- On a chain conveyor, the side frames slide 55 mm along their rear shaft's bearings to tension the chain. A cam inside each frame must stay with the shaft, not with the frame. This part links cam and bearing.
- Datum: the shaft's axis, 31.75 mm in diameter; x points forward along the slide.
- The bearing's flange sits on the outside, with two M12 bolts at (0, ±58.5) mm.
- There are two kinds of cam, one for each side of a conveyor, fixed by M6 screws through slots in the frame. One has them at (45, 105) and (-72, -38), the other at (-72, -38) and (5, -105).
- Each bearing carries about 1 kN. Wet leaves and soil.
- Three conveyors with two sides each: six a year.

The part is a flat plate between the bearing's flange and the side frame. The bearing bolts clamp all three together; loosened along with the cam's screws, which pinch the frame between plate and cam, they let the frame slide while the plate stays on the shaft's axis. The cam's screws pass through it too, so their heads bear on solid steel and not on the edges of slots.

The two cams share one screw position. With three 6.6 mm holes, one plate therefore serves both sides, and all six are alike. A 45.75 mm hole clears the shaft, and two of 13.5 mm take the bearing's bolts.

Loads are small, so 4.8 mm of S355 is ample and stays flat under the flange. The outline, 150 × 244 mm, keeps at least 11 mm of steel round the two outermost screws. The rear corners are cut off, since nothing is fixed there. Laser-cut and painted.

CAD program (CadQuery, mm):

```python
"""Take-up plate. Keeps a rear cam with its bearing, and so with the shaft, while the conveyor's side frame slides between them."""

import cadquery as cq

T5 = 4.76
CLEAR = {5: 5.5, 6: 6.6, 8: 9, 10: 11, 12: 13.5, 16: 17.5, 18: 20}  # bolt holes; a hole of the bolt's own size is tapped
SHAFT = 31.75
UCFL_BOLTS = 117
TAKE_UP_SCREWS = [(45, 105), (-72, -38), (5, -105)]

half = [(60, 122), (-45, 122), (-90, 55)]

result = (
    cq.Workplane("XY")
    .polyline(half + [(x, -y) for x, y in half[::-1]])
    .close()
    .extrude(T5 / 2, both=True)
    .edges("|Z")
    .fillet(10)
    .faces(">Z")
    .workplane(origin=(0, 0, 0))
    .pushPoints([(0, 0)])
    .hole(SHAFT + 14)
    .pushPoints([(0, UCFL_BOLTS / 2), (0, -UCFL_BOLTS / 2)])
    .hole(CLEAR[12])
    .pushPoints(TAKE_UP_SCREWS)
    .hole(CLEAR[6])
)
```
